Sizes are from the shaft's axis and the middle of the main belt.
- The part holds the cross shaft of a linear axis and encloses its belt pulley.
- Left bearing 6202 (35 x 11 mm), outer face 36 mm out, locates the shaft. Right bearing 6000 (26 x 8 mm), inner face 22 mm out, must float.
- The pulley, 43 mm across and 31 mm long, goes in first. The shaft follows from the left with the 6202 on it.
- Front: a plate 45.5 mm ahead of the axis, with M5 threads at ±29 across and ±22.5 in height. The drive must come off from the rear.
- Left: a side housing with a 30 mm shaft hole carries the motor. Its M5 screws are at ±21 along the travel and ±13 in height.
- Below: the motor may rise to 31.9 mm under the axis.
- Flat covers close the rear and right.
- The belt pulls forward with 1,200 N at rest, 1,800 N at peak.
- Dry, dusty hall; 500 a year.

Two bearings must line up across a pulley that goes in from the side. I make a rectangular tube, milled from 6061 bar and open at front and rear: the belt leaves one way and the pulley enters the other.

The opening is 44 x 47 mm, 2 mm clear above and below the pulley. Its 7.5 mm corners suit a stout cutter, working from both ends of the 79 mm length.

At peak the right bearing carries 1,800 x 30.5 / 56.5 = 970 N. The side walls are 14 mm thick. On the left that holds the 11 mm bearing and a 3 mm lip; the side housing's smaller hole traps the ring from outside. On the right the 8 mm ring can slide outward.

The lip's 30 mm hole lets the tool for the 26 mm seat pass, so both seats are bored in line from the left. They are masked when the housing is anodised.

Top and bottom are only 4 mm thick. The long M5 screws run in the side walls, passing 2.25 mm clear of the larger seat.

The part in FreeCAD (millimetres):

```python
"""Drive housing."""

import FreeCAD as App
import Part
from FreeCAD import Vector

LEFT = Vector(-1, 0, 0)
RIGHT = Vector(1, 0, 0)
REAR = Vector(0, 1, 0)
PITCH = {3: 0.5, 4: 0.7, 5: 0.8, 6: 1}


def pm(half, middle=0):
    return [middle - half, middle + half]


def grid(*axes):
    xs, ys, zs = (a if isinstance(a, list) else [a] for a in axes)
    return [Vector(x, y, z) for x in xs for y in ys for z in zs]


REAR_Y = 345
DRIVE_Y = 402.5
AXIS_Z = 28.3
END_COVER_Z = 0.8
PLATE_T = 12
SMALL_BEARING, LARGE_BEARING = (10, 15.1, 26, 8), (15, 21.4, 35, 11)  # 6000, 6202: bore, inner ring, outside, width
HOUSING_X = 36
HOUSING_Y, HOUSING_Z, POCKET = (REAR_Y + PLATE_T - DRIVE_Y, 33.5), AXIS_Z - END_COVER_Z, (44, 47, 7.5)
FIXED_X, FREE_X = -HOUSING_X + LARGE_BEARING[3], POCKET[0] / 2  # inner faces of the bearings
SHOULDER_D = 30
SEAT_LEAD = 0.6


def drill(way, at, d, depth, blind=False):
    """Like holes in the face that looks along `way`. A blind thread's core goes three pitches deeper."""
    tools = []
    for p in at:
        tools.append(Part.makeCylinder(d / 2, depth, p, -way))
        if blind:
            core = d - PITCH[d]
            deep = depth + 3 * PITCH[d]
            tools.append(Part.makeCylinder(core / 2, deep, p, -way))
            tools.append(Part.makeCone(core / 2, 0, 0.3 * core, p - way * deep, -way))
    return tools


def panel(width, height, radius):
    length = HOUSING_Y[1] - HOUSING_Y[0]
    box = Part.makeBox(width, length, height, Vector(-width / 2, HOUSING_Y[0], -height / 2))
    return box.makeFillet(radius, [e for e in box.Edges if e.BoundBox.YLength > length / 2])


def rod(d, x0, x1):
    return Part.makeCylinder(d / 2, x1 - x0, Vector(x0, 0, 0), RIGHT)


housing = panel(2 * HOUSING_X, 2 * HOUSING_Z, 2).cut(panel(*POCKET))
housing = housing.cut(rod(LARGE_BEARING[2], -HOUSING_X, FIXED_X))  # housing seat 6202: locates the shaft
housing = housing.cut(rod(SHOULDER_D, FIXED_X, 0))
housing = housing.cut(rod(SMALL_BEARING[2], 0, HOUSING_X))  # housing seat 6000: free to float
housing = housing.removeSplitter()
housing = housing.makeChamfer(SEAT_LEAD, [e for e in housing.Edges if isinstance(e.Curve, Part.Circle) and abs(e.Curve.Center.x) > HOUSING_X - 0.01])

HOUSING_HOLES = (
    drill(RIGHT, grid(HOUSING_X, pm(21), pm(13)), 3, HOUSING_X - FREE_X)
    + drill(REAR, grid(pm(29), HOUSING_Y[1], pm(22.5)), 5.5, HOUSING_Y[1] - HOUSING_Y[0])  # the whole drive comes off by these
    + drill(REAR, grid(pm(29), HOUSING_Y[1], pm(10)), 3, 7, True)
    + drill(LEFT, grid(-HOUSING_X, pm(21), pm(13)), 5, HOUSING_X - FREE_X)
)
for hole in HOUSING_HOLES:
    housing = housing.cut(hole)

result = housing.removeSplitter()
Part.show(result)
```
